Along a robot's arm, cables run in a soft conduit of 32 mm, and this clamp holds it down on flat steel plates. A rubber liner lies round the conduit, 2.5 mm thick and 14 mm long, and should be squeezed by about a fifth. Two M6 screws with 10 mm heads, 54 mm apart and square to the conduit, go into 6 mm of thread. The narrowest plate is 74 mm wide in that direction. A kilogram of hose and leads swings with the arm and pulls with about 20 N. Coolant splashes it. Each robot has five, so 2,000 are needed a year.

The pull is small; the clamp's real work is to squeeze the liner evenly. I bend a strip 2 mm thick and 14 mm wide, as long as the liner, into an arch with two feet. Its inner radius is 18 mm where liner and conduit measure 18.5, so 0.5 of the 2.5 mm of rubber is taken up.

The arch's legs stand straight down to the plate, and their feet bend out with a 1.5 mm radius. The flat then begins 21.5 mm from the middle, and the screw heads, which reach in to 22, just clear the bend. Over its feet the clamp is 67 mm long and fits the plate.

DC01 bends without cracking. The blank is laser-cut and formed over a mandrel; the 6.6 mm holes are drilled afterwards in a jig, so that springback doesn't shift them. Zinc keeps off rust.

CAD program (CadQuery, mm):

```python
"""Conduit saddle."""

import cadquery as cq

CLEAR = {3: 3.4, 4: 4.5, 5: 5.5, 6: 6.6, 8: 9, 10: 11, 12: 13.5}

CONDUIT = 32
SADDLE_SPAN = 54
SLEEVE, SQUEEZE = 2.5, 0.5  # the wall of the rubber round the conduit, and how much of it the saddle takes away
SADDLE_R = CONDUIT / 2 + SLEEVE - SQUEEZE
THICKNESS, WIDTH, SCREW = 2, 14, 6
FOOT, BEND_R, CORNER_R = 12, 1.5, 6

outer_r = SADDLE_R + THICKNESS
bend_x = outer_r + BEND_R  # where the flat of each foot begins
bend_z = THICKNESS + BEND_R
end_x = bend_x + FOOT

# Underside and top of the strip, seen from the side
strip = (
    cq.Workplane("XZ")
    .moveTo(-end_x, 0)
    .lineTo(-bend_x, 0)
    .tangentArcPoint((-SADDLE_R, bend_z), relative=False)
    .lineTo(-SADDLE_R, SADDLE_R)
    .threePointArc((0, 2 * SADDLE_R), (SADDLE_R, SADDLE_R))
    .lineTo(SADDLE_R, bend_z)
    .tangentArcPoint((bend_x, 0), relative=False)
    .lineTo(end_x, 0)
    .lineTo(end_x, THICKNESS)
    .lineTo(bend_x, THICKNESS)
    .tangentArcPoint((outer_r, bend_z), relative=False)
    .lineTo(outer_r, SADDLE_R)
    .threePointArc((0, SADDLE_R + outer_r), (-outer_r, SADDLE_R))
    .lineTo(-outer_r, bend_z)
    .tangentArcPoint((-bend_x, THICKNESS), relative=False)
    .lineTo(-end_x, THICKNESS)
    .close()
    .extrude(WIDTH / 2, both=True)
)

# Rounded ends of the feet
strip = strip.edges("|Z and (<X or >X)").fillet(CORNER_R)

# Screws
screws = (
    cq.Workplane("XY")
    .pushPoints([(SADDLE_SPAN / 2, 0), (-SADDLE_SPAN / 2, 0)])
    .circle(CLEAR[SCREW] / 2)
    .extrude(2 * THICKNESS, both=True)
)

result = strip.cut(screws)
```
